This case carries one steered drive wheel of a 1,150 kg indoor vehicle and holds its gears in grease. Datum: the steering axis where it crosses the axle, x toward the wheel, heights from the axle.

- Axle: two taper bearings 35 x 62 x 18 at x = -14 to 4 and 34 to 52; seal 62 x 8 outside them.
- Crown wheel: 152 across, x = -45 to -27, fitted from the inboard side. The washer and screw that hold it reach x = -63.
- Inboard cover: 194 across, 6 thick, six M6 screws on a 176 circle. Its seat crosses the axle at x = -66 and leans 10 degrees, with its foot toward the wheel.
- Upright shaft at x = -53.1: bearings 20 x 42 x 15 between heights 84 and 140; below them its bevel pinion, up to 26 across, down to height 56; above them a keeper ring 70 across, with four M4 screws on a 58 circle, and a spur wheel 87.5 across.
- Motor pinion on the steering axis, 24 across, meshing with the spur wheel.
- Slewing ring on top, at height 166: centring recess 234.08, eight M8 screws on a 214 circle.
- Wheel 260 across, from x = 7 outward; inside its rim 190 across is free as far as x = 64.
- Floor 130 below the axle; keep 20 clear.
- Loads: 4 kN upward at x = 45, 2 kN sideways at the floor, 340 Nm at the wheel.
- 80 a year.

The case needs enclosed rooms, stiff bearing seats and a closed bottom. I cast it in grey iron, in sand round one core; at 80 a year a pattern pays and a die doesn't.

It is bored from three sides. Both axle seats lie in one line with a shoulder of 54 mm bore between them, which takes the thrust of both cups. The crown wheel's room is 156 mm across, 2 mm clear all round, and opens inboard under a cover with six M6 screws. The upright shaft's seat is bored from above, and a 94 mm pocket over it clears the spur wheel by about 3 mm.

Solid iron beside that shaft would cool slowly and shrink, so two cored chambers, 34 mm across, keep the walls even. The top flange is turned to 234 mm over 4 mm of height to centre the slewing ring.

The drum ends at x = -6, short of the tyre, and only a neck of about 100 mm enters the rim. The drum tapers inboard and leaves nearly 24 mm to the floor.

The part in build123d (millimetres):

```python
"""Gear case. Gears and bearings are packed with grease.
z is the steering axis; heights here are from the floor, so they are 130 more than the brief's."""

import math
from build123d import *

WHEEL_D = 260
AXLE_Z = WHEEL_D / 2
UP = (0, 0, 1)
SIDES = (-1, 1)
PITCH = {3: 0.5, 4: 0.7, 5: 0.8, 6: 1, 8: 1.25, 10: 1.5, 12: 1.75}
PRESSED = 0.04
CASE_TOP, CASE_FLANGE_D, CASE_DRUM_D, CASE_NECK, CASE_SLANT, CASE_FACE_X = 296, 234, 214, 62, 10, -66
RING_OUTER_CIRCLE = 214
SPUR_MODULE = 1.25
MOTOR_TEETH = 17
SPUR_TEETH = 68
SPUR_X = -SPUR_MODULE * (MOTOR_TEETH + SPUR_TEETH) / 2
POCKET_Z = 270
SHAFT_SEAT_Z = 214
SHAFT_BEARING = (20, 42, 15)
KEEPER_T = 3
CROWN_ROOM = 156
CROWN_FLOOR = -22
AXLE_BEARING = (35, 62, 18)
AXLE_SEATS = (-14, 34)
COVER_D = 194
COVER_CIRCLE = 176
COVER_T = 6
GASKET_GAP = 0.8


def at(point, normal=UP, x_dir=None):
    """The place on a face: its z points out of the work."""
    return Plane(origin=point, z_dir=normal, x_dir=x_dir).location


def ring_of(circle, angles, z=0, normal=UP):
    """Places on a bolt circle of that diameter."""
    return [Rot(0, 0, a) * at((circle / 2, 0, z), normal) for a in angles]


def evenly(count, first=0):
    return [first + 360 * k / count for k in range(count)]


def outline(*corners):
    """A flat face through the corners (x, y) or (x, y, radius)."""
    points, turns = [Vector(c[0], c[1]) for c in corners], []
    for k, (point, corner) in enumerate(zip(points, corners)):
        back, on = (points[k - 1] - point).normalized(), (points[(k + 1) % len(points)] - point).normalized()
        radius, half = corner[2] if len(corner) > 2 else 0, math.radians(back.get_angle(on)) / 2
        reach = radius / math.tan(half)
        turns.append((point + back * reach, point + (back + on).normalized() * (radius / math.sin(half) - radius), point + on * reach) if radius else (point,))
    edges = [Edge.make_three_point_arc(*turn) for turn in turns if len(turn) == 3]
    edges += [Edge.make_line(a[-1], b[0]) for a, b in zip(turns, turns[1:] + turns[:1]) if (a[-1] - b[0]).length > 1e-6]
    face = Face(Wire.combine(edges)[0])
    return face if face.normal_at().Z > 0 else -face


def disc(d, z0, z1, mode=Mode.ADD):
    with Locations((0, 0, (z0 + z1) / 2)):
        Cylinder(d / 2, abs(z1 - z0), mode=mode)


def turned(*profile, place=Location(), mode=Mode.ADD):
    """A body of revolution about z through the corners (diameter, z) or (diameter, z, chamfer)."""
    points, corners = [Vector(p[0] / 2, p[1]) for p in profile], []
    for k, (point, p) in enumerate(zip(points, profile)):
        neighbours = (points[k - 1], points[(k + 1) % len(points)])
        corners += [point + (other - point).normalized() * p[2] for other in neighbours] if len(p) > 2 else [point]
    revolve(place * (Plane.XZ * outline(*((c.X, c.Y) for c in corners))), Axis.Z.located(place), mode=mode)


def rounded(*profile, place=Location(), mode=Mode.ADD):
    """A body of revolution about z through the corners (diameter, z) or (diameter, z, radius)."""
    revolve(place * (Plane.XZ * outline(*((p[0] / 2, *p[1:]) for p in profile))), Axis.Z.located(place), mode=mode)


def holes(seats, d, depth, below=0):
    with Locations(*seats):
        disc(d, -below - depth, -below, Mode.SUBTRACT)


def tapped(seats, d, depth, below=0):
    """Threads: the tap drill goes four pitches further. The slewing ring's come out under the flange; the others are blind."""
    holes(seats, d, depth, below)
    holes(seats, round(d - PITCH[d], 1), depth + 4 * PITCH[d], below)


AXLE = Pos(0, 0, AXLE_Z) * Rot(0, 90, 0)
SPUR = Pos(SPUR_X, 0, 0)
COVER = Pos(CASE_FACE_X, 0, AXLE_Z) * Rot(0, -90 - CASE_SLANT, 0)
COVER_SCREWS = [COVER * seat for seat in ring_of(COVER_CIRCLE, evenly(6, 30), COVER_T + GASKET_GAP)]
KEEPER_SCREWS = ring_of(58, evenly(4, 45), POCKET_Z + KEEPER_T - 0.2)
RING_OUTER_BOLTS = ring_of(RING_OUTER_CIRCLE, evenly(8, 22.5), 319)


def case_body(stock=0):
    """The casting's outside, without its rooms: drum and neck round the axle, a tapering column, and the flange under the slewing ring.
    stock is what is left for machining on the neck's end, the cover's seat and the top."""
    with BuildPart() as casting:
        rounded((0, -95), (CASE_DRUM_D - 18, -95), (CASE_DRUM_D, -6, 8), (106, 0, 4), (96, CASE_NECK + stock), (0, CASE_NECK + stock), place=AXLE)
        with Locations(COVER):
            disc(300, stock, 100, Mode.SUBTRACT)
        sections = [(150, -34, 26, 92), (225, -42.5, 39, 74), (262, -53, 52, 76), (286, -54, 56, 84)]
        loft([Pos(x, 0, z) * Rot(0, 0, 90) * Face(Wire.make_ellipse(across, deep)) for z, x, deep, across in sections])
        rounded((0, 263), (80, 264.5), (CASE_FLANGE_D + 4, 281, 4), (CASE_FLANGE_D + 4, CASE_TOP + stock), (0, CASE_TOP + stock))
    return casting.part


def side_chambers():
    """Cored to both sides of the pinion shaft to keep the walls even, and open to the crown wheel's room."""
    with BuildPart(mode=Mode.PRIVATE) as chambers:
        for side in SIDES:
            rounded((0, 160), (34, 160), (34, 258, 8), (0, 258), place=Pos(-41, side * 48, 0))
    return chambers.part


outside, width = AXLE_BEARING[1] - PRESSED, AXLE_BEARING[2]
with BuildPart() as case:
    add(case_body())
    with Locations(COVER):
        disc(COVER_D + 16, 0, 40, Mode.SUBTRACT)
    turned((0, -90), (CROWN_ROOM, -90), (CROWN_ROOM, CROWN_FLOOR), (outside, CROWN_FLOOR), (outside, AXLE_SEATS[0] + width), (outside - 8, AXLE_SEATS[0] + width), (outside - 8, AXLE_SEATS[1]),
           (outside, AXLE_SEATS[1]), (outside, CASE_NECK - 0.5), (outside + 1, CASE_NECK), (0, CASE_NECK), place=AXLE, mode=Mode.SUBTRACT)
    turned((CASE_FLANGE_D, CASE_TOP), (CASE_FLANGE_D, CASE_TOP - 4), (260, CASE_TOP - 4), (260, CASE_TOP), mode=Mode.SUBTRACT)
    disc(36, POCKET_Z, CASE_TOP, Mode.SUBTRACT)
    with Locations(SPUR):
        disc(94, POCKET_Z, CASE_TOP, Mode.SUBTRACT)
        disc(SHAFT_BEARING[1] - PRESSED, SHAFT_SEAT_Z, POCKET_Z, Mode.SUBTRACT)
        disc(36, 198, SHAFT_SEAT_Z, Mode.SUBTRACT)
    tapped([SPUR * seat for seat in KEEPER_SCREWS], 4, 11, KEEPER_T - 0.2)
    add(side_chambers(), mode=Mode.SUBTRACT)
    tapped(RING_OUTER_BOLTS, 8, 20, 23)
    tapped(COVER_SCREWS, 6, 12, COVER_T + GASKET_GAP)

result = case.part
```
